We need the piece that carries a 1.1 kg outdoor flood light on a wall and lets the user tilt it. Take the middle of the pivot axis as datum, x along the axis.

The lamp has two flat ears facing outwards at x ±98. An M6 bolt with an 11.8 mm spring washer enters each one, and tightening it must lock the tilt. The rear face of the lamp's flange lies 12 mm in front of the axis. It is 200 mm long in x and reaches 92.5 mm above the axis and 72.5 mm below. The lamp's back never comes further than 81 mm from the axis.

On a flat wall the lamp must tilt 75 degrees up and down. Fixing is by two M8 anchors, 90 mm apart give or take 10. A sideways push of 50 N at the pivots must leave no bend. It lives in the rain. Yearly need: 60,000.

One U of steel strip does the whole job, and at this number a progressive die makes it cheaply; powder coat follows.

Tilted 75 degrees up, the flange's edge swings to 86 mm behind the axis, so the wall face goes at 91. The strip is 20 wide with round ends, which pass the flange with 2 mm to spare.

The push sets thickness and grade. With the arms taken as hinged at the ears, each brings 25 N x 90 mm = 2,250 N mm to its wall slot, where 11.5 mm of width remains. At 2 mm thick the stress is 293 MPa, so the steel is S355. At 1.5 mm it would pass 500 MPa.

The slots are 26 x 8.5 at x ±45 and take anchors 72 to 108 mm apart. Between them is a 10 mm hole. Pivot holes are 6.6 mm, and the inside bend radius is 3 mm, one and a half times the thickness.

CAD program (CadQuery, mm):

```python
"""Bracket. The pivot axis is x; the wall face is at z = REACH."""

import cadquery as cq

LENGTH = 200
EAR_X = 98
STRIP_W = 20
BEND_R = 3
REACH = 91
STRIP_T = 2
PIVOT_HOLE, WALL_HOLE, SLOT_L, SLOT_W, SLOT_X = 6.6, 10, 26, 8.5, 45  # slots for M8 anchors

# round ends
bracket = (
    cq.Workplane("YZ")
    .moveTo(-STRIP_W / 2, 0)
    .threePointArc((0, -STRIP_W / 2), (STRIP_W / 2, 0))
    .lineTo(STRIP_W / 2, REACH)
    .lineTo(-STRIP_W / 2, REACH)
    .close()
    .extrude(EAR_X + STRIP_T, both=True)
    .edges("|Y and >Z")
    .fillet(BEND_R + STRIP_T)
)

inside = (
    cq.Workplane("XY")
    .box(2 * EAR_X, 2 * STRIP_W, 2 * (REACH - STRIP_T))
    .edges("|Y")
    .fillet(BEND_R)
)

# pivot holes
pivot_holes = cq.Workplane("YZ").circle(PIVOT_HOLE / 2).extrude(LENGTH, both=True)

wall_holes = (
    cq.Workplane("XY", origin=(0, 0, REACH))
    .circle(WALL_HOLE / 2)
    .rarray(2 * SLOT_X, 1, 2, 1)
    .slot2D(SLOT_L, SLOT_W)
    .extrude(-STRIP_T)
)

result = bracket.cut(inside).cut(pivot_holes).cut(wall_holes)
```
